This is the lower arm of a hand-squeezed mouth gag; we need 3,000 a year. Take the hinge axis at mid-width as datum, with the handle running rearward.

The jaw leaves the handle line 23° outward. Its bite surface is centred 29 mm ahead along it and 30 mm to one side, takes 300 N, and must leave room for a 12 mm cheek. The other arm's 3.2 mm tongue turns here, centred 0.4 mm away from the bite side, between recesses of 4.9 mm radius. An M3 countersunk screw threads into this arm.

A rack 2 mm thick, 19.4 to 27.6 mm from the hinge, passes through the handle. A 2.4 mm pawl holds it with 330 N, on a 2 mm pin 31.2 mm back and 5.2 mm outward. A 6 mm wide leaf spring is screwed down (M2) 56.5 mm back and reaches 25 mm forward. Steam at 134 °C.

The bite 30 mm to the side puts 9 Nm of twist into the shank and hinge, so I use 420 stainless hardened to 48 HRC. Milling this hooked shape from solid would waste most of the bar, so it is drop forged with 6° of draft, and only working faces are cut.

The hinge is a fork 3.3 mm wide, leaving the tongue 0.05 mm a side. Its offset makes the cheek nearer the bite 2.75 mm thick against 1.95 mm; that cheek is prised hardest, so it gets the thread. The cheeks are 9 mm across, to turn inside the recesses, with 1.5 mm radii at their feet against cracks.

One sawn slot, 2.6 mm wide, takes both rack and pawl. It guides the pawl with 0.1 mm a side and clears the rack by 0.3 mm. The pin holes are countersunk so that the pin can be peened flush. The spring gets a seat that is straight for 9.5 mm ahead of its screw. From there the milling follows the bowed inner face past the leaf's tip, so that no forged step props it; the bow rises 0.5 mm toward the leaf by the tip, and the pawl holds the leaf clear of it.

The tooth plate is a trough with a 2 mm web, a flange, a lip and eleven ridges.

The model, in CadQuery:

```python
"""Pawl arm."""

import cadquery as cq
from math import atan, cos, degrees, radians, sin, tan

HANDLE_ANGLE, JAW_ANGLE = 13, 10  # each handle and each jaw, off the centre line
ARM_LENGTH, TIP_DROOP = 84, 10
ARM_WIDTH = 8
FLAT_START = -16  # the flat sides run out on the shank and on the handle
DRAFT, EDGE_R = 6, 0.6
INNER_GAP = 0.6  # the inner faces pass the hinge axis at this distance
SEAT_X, SEAT_Z, SEAT_SLOPE, SEAT_LENGTH = 56.5, 2.3, 3, 19  # straight part of the bowed inner face
HOOK_X, HOOK_Y, HOOK_R, HOOK_TURN, NECK = -33.3, -13.6, 11.8, 146, 4.2
TIP_ROW = (80.5, 0, 7.8, 5.2, 2.1)
HANDLE_ROWS = [(69, 0, 8.2, 7, 1.9), (56, 0, 8.5, 7.9, 1.9), (43, 0, 9.1, 8.3, 2.3), (30, 0, 9.5, 8, 2.2),
               (18, 0, 9.3, 7.3, 2.3), (7, 0, 9.1, 7, 2.1)]
SHANK_ROWS = [(-5, 0, 8.7, 6.4, 2.1), (-14, 0.1, 7, 5.5, 2.1), (-23, 0.7, 5.6, 4.9, 1.9), (-30, 1.4, 5, 4.8, 1.9)]
HOOK_ROWS = [(20, 0, 4.9, 4.9, 1.8), (48, 0, 4.7, 4.9, 1.8), (76, 0, 4.5, 4.6, 1.7), (104, 0, 4.4, 4, 1.7),
             (128, 0, 4.4, 3.5, 1.7)]
NECK_ROWS = [(0, 0.1, 4.9, 3.2, 1.8), (2.2, 0.4, 6.2, 2.8, 1.7), (3.9, 0.6, 7.9, 2.3, 1.5), (5.2, 0.6, 8.4, 1.8, 1.2)]
PLATE_LENGTH, PLATE_FLOOR, PLATE_BEND, PLATE_FLARE, PLATE_SHIFT = 17, 8.6, 2.6, 20, 0.6
PLATE_WALL = 2  # the thinnest web that a die fills
FLANGE_HEIGHT, LIP_HEIGHT, ARCH_CORNER = 6.2, 2.6, 1  # arches above the bend
PAD_LENGTH, PAD_HEIGHT = 16, 0.5  # forged plain on the floor
FLUTES, FLUTE_PITCH, FLUTE_D, FLUTE_DEPTH, FLUTE_RUN = 10, 1.5, 1.5, 0.4, 7.2  # milled across the pad, they leave the ridges
BOSS_R = 4.5
CHEEK_FILLET = 1.5
FORK_WIDTH, FORK_SAW_D, FORK_SAW_AT = 3.3, 63, (-3.7, 26.5)
FORK_SHIFT = 0.4  # away from the plates: their bite prises at the near cheek, which also holds the thread
HINGE_THREAD = 3
HINGE_BORE = 3.1
HINGE_SINK_D = 5.6
STAKED_D = 3.3  # the screw's end is spread into the mouth of its thread
SLOT_SAW_D, SLOT_AT, SLOT_RUN, SLOT_WIDTH = 25, (27, 0.4), 1, 2.6  # it guides the pawl; the rack passes 0.3 clear a side
PAWL_PIN_AT = (31.2, -5.2)
PIN_HOLE = 2.05
PIN_HEAD_D = 2.8
SCREW_THREAD = 2
SCREW_SINK_D = 2.4
SPREAD = HANDLE_ANGLE + JAW_ANGLE
# its XY plane is the back of hook and plate
JAW = cq.Location((0, 0, 0), (0, 1, 0), SPREAD) * cq.Location((0, 0, INNER_GAP))
SEAT = cq.Location((SEAT_X, 0, -SEAT_Z), (0, 1, 0), -SEAT_SLOPE)  # on the pawl arm, under the leaf spring


def polar(radius, angle):
    return cq.Vector(radius * cos(radians(angle)), radius * sin(radians(angle)))


def side_plane(width):
    """Workplane of a side view that is extruded by width, evenly about the arm's middle."""
    return cq.Workplane("XZ", origin=(0, width / 2, 0))


def on_hook(turn):
    """A place on the hook's centre line; its X points on toward the plate."""
    return (JAW * cq.Location((HOOK_X, HOOK_Y, 0), (0, 0, 1), turn)
            * cq.Location((0, HOOK_R, 0), (0, 0, 1), 180))


PLATE = on_hook(HOOK_TURN) * cq.Location((NECK + PLATE_LENGTH / 2, PLATE_SHIFT, 0))


def inner_side():
    """All that lies beyond an arm's inner face: flat jaw, round knuckle, bowed handle."""
    seat, along = cq.Vector(SEAT_X, SEAT_Z), polar(SEAT_LENGTH / 2, -SEAT_SLOPE)
    knuckle = polar(INNER_GAP, 90 - SPREAD)
    front, rear = knuckle + polar(60, 180 - SPREAD), cq.Vector(ARM_LENGTH + 8, -1)
    corners = [knuckle, front, cq.Vector(-100, -80), cq.Vector(150, -80), rear]
    side = cq.Face.makeFromWires(cq.Wire.assembleEdges([
        cq.Edge.makeLine(seat + along, seat - along),
        cq.Edge.makeTangentArc(seat - along, along * -1, knuckle),
        *[cq.Edge.makeLine(a, b) for a, b in zip(corners, corners[1:])],
        cq.Edge.makeTangentArc(seat + along, along, rear),
    ]))
    side = side.fillet2D(8, [min(side.Vertices(), key=lambda v: (v.Center() - knuckle).Length)])
    solid = cq.Solid.extrudeLinear(side, cq.Vector(0, 0, 120))
    return cq.Workplane(obj=solid.moved(side_plane(120).plane.location))


def section(place, shift, width, height, radius):
    """A forged section across the X of place: drafted sides, round outer corners."""
    slope = tan(radians(DRAFT))
    foot, top = width / 2 + slope, width / 2 - height * slope
    points = [(shift - foot, -1, 0), (shift + foot, -1, 0), (shift + top, height, 0), (shift - top, height, 0)]
    outline = cq.Face.makeFromWires(cq.Wire.makePolygon([cq.Vector(*p) for p in points], close=True))
    outline = outline.fillet2D(radius, [v for v in outline.Vertices() if v.Center().y > 0])
    return outline.moved(place * cq.Plane.named("YZ").location)


def forged_bar():
    """Handle, shank and hook as one flowing bar."""
    forward = cq.Location((0, 0, 0), (0, 0, 1), 180)
    tip = cq.Location((TIP_ROW[0], 0, 0), (0, 1, 0), TIP_DROOP)
    sections = [section(tip * forward, *TIP_ROW[1:])]
    sections += [section(cq.Location((x, 0, 0)) * forward, *row) for x, *row in HANDLE_ROWS]
    sections += [section(JAW * cq.Location((x, 0, 0)) * forward, *row) for x, *row in SHANK_ROWS]
    sections += [section(on_hook(turn), *row) for turn, *row in HOOK_ROWS]
    sections += [section(on_hook(HOOK_TURN) * cq.Location((x, 0, 0)), *row) for x, *row in NECK_ROWS]
    bar = cq.Workplane(obj=cq.Solid.makeLoft([face.outerWire() for face in sections]))

    # round tip
    half = sections[0].intersect(cq.Solid.makeBox(40, 30, 40, cq.Vector(60, -30, -20))).Faces()[0]
    axis_start, axis_end = tip.toTuple()[0], (tip * cq.Location((0, 0, 1))).toTuple()[0]
    bar = bar.union(cq.Workplane(obj=cq.Solid.revolve(half, 180, cq.Vector(*axis_start), cq.Vector(*axis_end))))

    beyond = inner_side()
    bar = bar.cut(beyond)

    def on_inner_face(edge):
        middle = cq.Vertex.makeVertex(*edge.positionAt(0.5).toTuple())
        return edge.geomType() != "LINE" and middle.distance(beyond.val()) < 0.01

    return bar.edges().filter(on_inner_face).fillet(EDGE_R)


def tooth_plate():
    """A trough along X as forged, with its flange at +Y, its lip at -Y and a plain pad on its floor."""
    turn, centre = 90 - PLATE_FLARE, cq.Vector(PLATE_FLOOR / 2, PLATE_BEND)
    foot = centre + polar(PLATE_BEND, -PLATE_FLARE)
    outer, inner = PLATE_BEND, PLATE_BEND - PLATE_WALL
    middle = (90 + PLATE_FLARE) / 2

    def bend(side, radius, angle):
        point = centre + polar(radius, -angle)
        return side * point.x, point.y

    plate = (
        cq.Workplane("YZ", origin=(-PLATE_LENGTH / 2, 0, 0))
        .moveTo(*bend(-1, outer, 90))
        .lineTo(*bend(1, outer, 90))
        .threePointArc(bend(1, outer, middle), bend(1, outer, PLATE_FLARE))
        .lineTo(*bend(1, inner, PLATE_FLARE))
        .threePointArc(bend(1, inner, middle), bend(1, inner, 90))
        .lineTo(*bend(-1, inner, 90))
        .threePointArc(bend(-1, inner, middle), bend(-1, inner, PLATE_FLARE))
        .lineTo(*bend(-1, outer, PLATE_FLARE))
        .threePointArc(bend(-1, outer, middle), bend(-1, outer, 90))
        .close()
        .extrude(PLATE_LENGTH)
    )

    end = PLATE_LENGTH / 2 - ARCH_CORNER
    for spin, height in ((0, FLANGE_HEIGHT), (180, LIP_HEIGHT)):
        place = cq.Location((0, 0, 0), (0, 0, 1), spin) * cq.Location((0, foot.x, foot.y), (1, 0, 0), turn)
        corner = 90 - 2 * degrees(atan((height - ARCH_CORNER) / end))  # angle that the corner's arc spans
        mid, top = polar(ARCH_CORNER, corner / 2), polar(ARCH_CORNER, corner)
        arch = (
            cq.Workplane(cq.Plane(place))
            .moveTo(end + ARCH_CORNER, 0)
            .threePointArc((end + mid.x, mid.y), (end + top.x, top.y))
            .threePointArc((0, height), (-end - top.x, top.y))
            .threePointArc((-end - mid.x, mid.y), (-end - ARCH_CORNER, 0))
            .close()
            .extrude(PLATE_WALL)
        )
        plate = plate.union(arch)

    def on_rim(face):
        return face.BoundingBox().xlen < 1 or (
            face.geomType() == "CYLINDER"
            and any(e.geomType() == "CIRCLE" and e.radius() > PLATE_FLOOR for e in face.Edges())
        )

    edges = [edge for face in plate.faces().filter(on_rim).vals() for edge in face.Edges()]
    borders = [edge for edge in edges if sum(edge.isSame(other) for other in edges) == 1]
    plate = plate.newObject(borders).fillet(EDGE_R)  # both borders of the rim

    pad_foot = PAD_LENGTH / 2
    pad_top = pad_foot - 2 * PAD_HEIGHT / tan(radians(70))
    pad = (
        side_plane(PLATE_FLOOR + PLATE_BEND)
        .polyline([(-pad_foot, PLATE_WALL - PAD_HEIGHT), (pad_foot, PLATE_WALL - PAD_HEIGHT),
                   (pad_top, PLATE_WALL + PAD_HEIGHT), (-pad_top, PLATE_WALL + PAD_HEIGHT)])
        .close()
        .extrude(PLATE_FLOOR + PLATE_BEND)
    )
    return plate.union(pad)


def flutes():
    """The open, round-bottomed grooves between a plate's ridges."""
    end, radius = FLUTE_RUN / 2, FLUTE_D / 2
    bow = polar(radius, 45)
    groove = (
        cq.Workplane("XY")
        .moveTo(0, -end - radius)
        .threePointArc((bow.x, -end - bow.y), (radius, -end))
        .lineTo(radius, end)
        .threePointArc((bow.x, end + bow.y), (0, end + radius))
        .close()
        .revolve(360, (0, 0, 0), (0, 1, 0))
        .val()
    )
    level = PLATE_WALL + PAD_HEIGHT - FLUTE_DEPTH + FLUTE_D / 2
    places = [cq.Location(((i - (FLUTES - 1) / 2) * FLUTE_PITCH, 0, level)) for i in range(FLUTES)]
    return cq.Workplane("XY").newObject([groove.moved(PLATE * place) for place in places])


def cheeks():
    """The hinge end with upright sides: a round end that blends into the inner face."""
    upright = BOSS_R - 1.1
    tongue = (
        side_plane(ARM_WIDTH)
        .transformed(rotate=(0, 0, -HANDLE_ANGLE))
        .moveTo(-BOSS_R, upright)
        .lineTo(-BOSS_R, 0)
        .threePointArc((0, -BOSS_R), (BOSS_R, 0))
        .lineTo(BOSS_R, upright)
        .close()
        .extrude(ARM_WIDTH)
    )
    return (
        side_plane(ARM_WIDTH)
        .moveTo(0, BOSS_R / 2)
        .rect(5 * BOSS_R, BOSS_R)
        .extrude(ARM_WIDTH)
        .cut(inner_side())
        .union(tongue)
        .edges("|Y")
        .filter(lambda e: BOSS_R + 0.1 < e.Center().Length < BOSS_R + 1)
        .fillet(CHEEK_FILLET)
    )


def pin_places(at):
    """Both mouths of a cross hole through an arm."""
    return [cq.Workplane(plane, origin=(at[0], side * ARM_WIDTH / 2, at[1])) for plane, side in (("ZX", 1), ("XZ", -1))]


# the bar with its sides cut flat, and the tooth plate
flats = (
    cq.Workplane("XY")
    .pushPoints([(FLAT_START, -ARM_WIDTH / 2 - 1), (FLAT_START, ARM_WIDTH / 2 + 1)])
    .box(2 * ARM_LENGTH, 2, 40, centered=(False, True, True))
)
plate = tooth_plate().val().moved(PLATE * cq.Location((0, 0, 0), (0, 0, 1), 180))
part = forged_bar().cut(flats).union(cq.Workplane(obj=plate)).cut(flutes())
part = part.union(cheeks()).mirror("XY")

fork = (
    side_plane(FORK_WIDTH)
    .moveTo(*FORK_SAW_AT)
    .circle(FORK_SAW_D / 2)
    .extrude(FORK_WIDTH)
    .translate((0, FORK_SHIFT, 0))
)
slot = side_plane(SLOT_WIDTH).moveTo(*SLOT_AT).slot2D(SLOT_RUN + SLOT_SAW_D, SLOT_SAW_D).extrude(SLOT_WIDTH)
part = part.cut(fork).cut(slot)

far, near = pin_places((0, 0))
part = part.copyWorkplane(far).cskHole(HINGE_BORE, HINGE_SINK_D, 90, depth=ARM_WIDTH / 2)
part = part.copyWorkplane(near).cskHole(HINGE_THREAD, STAKED_D, 90, depth=ARM_WIDTH / 2)
for mouth in pin_places(PAWL_PIN_AT):
    part = part.copyWorkplane(mouth).cskHole(PIN_HOLE, PIN_HEAD_D, 90, depth=ARM_WIDTH / 2)
part = part.copyWorkplane(cq.Workplane(cq.Plane(SEAT))).cskHole(SCREW_THREAD, SCREW_SINK_D, 90)

result = part
```
